An adjusting needle in a die-cast aluminium cylinder cap needs a threaded holder that also stops it from coming out. The needle has an M5 x 0.5 thread, 5.4 mm long, below that a plain neck 1.1 mm long, and then a 7.4 mm collar. The collar must come to rest against the underside of your part when the needle is fully open; fully shut, it is 1.5 mm lower.

From the cap's outer face, the bore for your part is 9 mm across and 7 mm deep. Below that it narrows to 7.5 mm, with a lead-in of 8 mm at the step. Nothing may stand above the outer face.

A fitter who forces the needle shut with 0.5 N m on the key presses its tip on a seat in the cap, and its thread then pushes your part up with about 500 N; air at proof pressure adds 66 N. When the needle is forced open, collar and thread only squeeze your part between them, and the air alone lifts it. The setting is changed now and then over the cylinder's life, in factory air. We need 20,000 a year.

The part is a plain threaded ring, turned, tapped and parted off in one chucking. C360 brass cuts cleanly at this fine pitch, and nickel plating protects it.

The 7.4 mm collar can't pass the M5 thread, so the needle stays captive as long as the ring does. The outside is 9.03 mm plus plating, a press fit in the 9 mm bore, with a 0.3 mm chamfer on the lower edge to start it. The ring stands on the step at 7 mm.

It is 6 mm long. That takes the needle's whole thread at mid setting, and leaves 1 mm of bore above. The ring's upper edge is left square, so the cap's metal can be staked over it to back up the press fit against the 566 N.

CAD program (build123d, mm):

```python
"""Needle retainer: z = 0 is its upper face, 1 mm below the cap's outer face, and +z points out of the cap."""

from build123d import *

EDGE = 0.3
RETAINER_D = 9
RETAINER_L, RETAINER_PRESS = 6, 0.03  # the nickel adds 0.01 to the press
NEEDLE_D = 5


def section(*points):
    """A half section through (radius, z) points, to revolve about z."""
    with BuildSketch(Plane.XZ) as half:
        with BuildLine():
            Polyline(*points, close=True)
        make_face()
    return half.sketch


def band(inner_d, outer_d, z, width):
    """The half section of a plain ring or groove whose middle is at z."""
    low, high = z - width / 2, z + width / 2
    return section((inner_d / 2, low), (outer_d / 2, low), (outer_d / 2, high), (inner_d / 2, high))


with BuildPart() as retainer:
    revolve(band(NEEDLE_D, RETAINER_D + RETAINER_PRESS, -RETAINER_L / 2, RETAINER_L), Axis.Z)
    chamfer(retainer.faces().sort_by(Axis.Z)[0].outer_wire().edges(), EDGE)

result = retainer.part
```
